A vibratory bowl stands on banks of leaf springs between a heavy steel base and a steel arm above it. At each end of a bank, this part gives the leaves a firm seat.

- 80 a year, all alike, for both the base and the arm.
- The leaves lean 25 degrees from upright.
- They are 30 mm wide and are clamped over 22 mm of their length by two M6 screws, 15 mm apart across the width.
- The middle of the clamped length lies 15 mm from the face of the base or arm.
- Base and arm are mild steel, at least 20 mm thick.
- Each bank pushes to and fro with about 90 N, 50 times a second, for years. Any slip at the seat detunes the bowl.

The seat must not move, so the block is solid S235, to be welded to its base or arm, which are of mild steel too.

A 30 mm square bar, sawn aslant at 25 degrees, gives the lean at once. The block is then 37 mm deep at its foot and 23 mm at its top, with the wide end on the weld. One shape serves both ends of a bank, turned over.

At 30 mm high, the middle of the slanted face lies 15 mm up, as asked. The face is 33 mm long, so the clamped 22 mm rest wholly on it, and it is as wide as the leaves.

The seat is faced after sawing, so that the leaf lies flat, and it gets no paint, which would creep under the clamp. Two M6 threads, 16 mm deep, run square to it.

The model, in FreeCAD:

```python
"""Spring block. The middle of its leaning seat lies over the origin."""

import math
import FreeCAD as App
import Part
from FreeCAD import Vector

PITCH = {3: 0.5, 4: 0.7, 5: 0.8, 6: 1, 8: 1.25, 10: 1.5, 12: 1.75}
LEAN = 25
BLOCK = 30
BOLT_PAIR = (-7.5, 7.5)


def polar(r, angle):
    return (r * math.cos(math.radians(angle)), r * math.sin(math.radians(angle)))


def holes(shape, d, depth, points, way):
    return shape.cut([Part.makeCylinder(d / 2, depth, p, -way) for p in points])


def tapped(shape, m, depth, points, way):
    """Blind threads, drilled three pitches deeper."""
    pitch = PITCH[m]
    shape = holes(shape, m, depth, points, way)
    return holes(shape, round(m - pitch, 1), depth + 3 * pitch, points, way)


def outline(points, x):
    corners = [Vector(x, y, z) for y, z in points]
    return Part.Face(Part.makePolygon(corners + corners[:1]))


lean = BLOCK / 2 * math.tan(math.radians(LEAN))
profile = outline([(-BLOCK, 0), (lean, 0), (-lean, BLOCK), (-BLOCK, BLOCK)], -BLOCK / 2)
seat_block = profile.extrude(Vector(BLOCK, 0, 0))
seat_block = tapped(seat_block, 6, 16, [Vector(x, 0, BLOCK / 2) for x in BOLT_PAIR], Vector(0, *polar(1, LEAN)))

result = seat_block
Part.show(result)
```
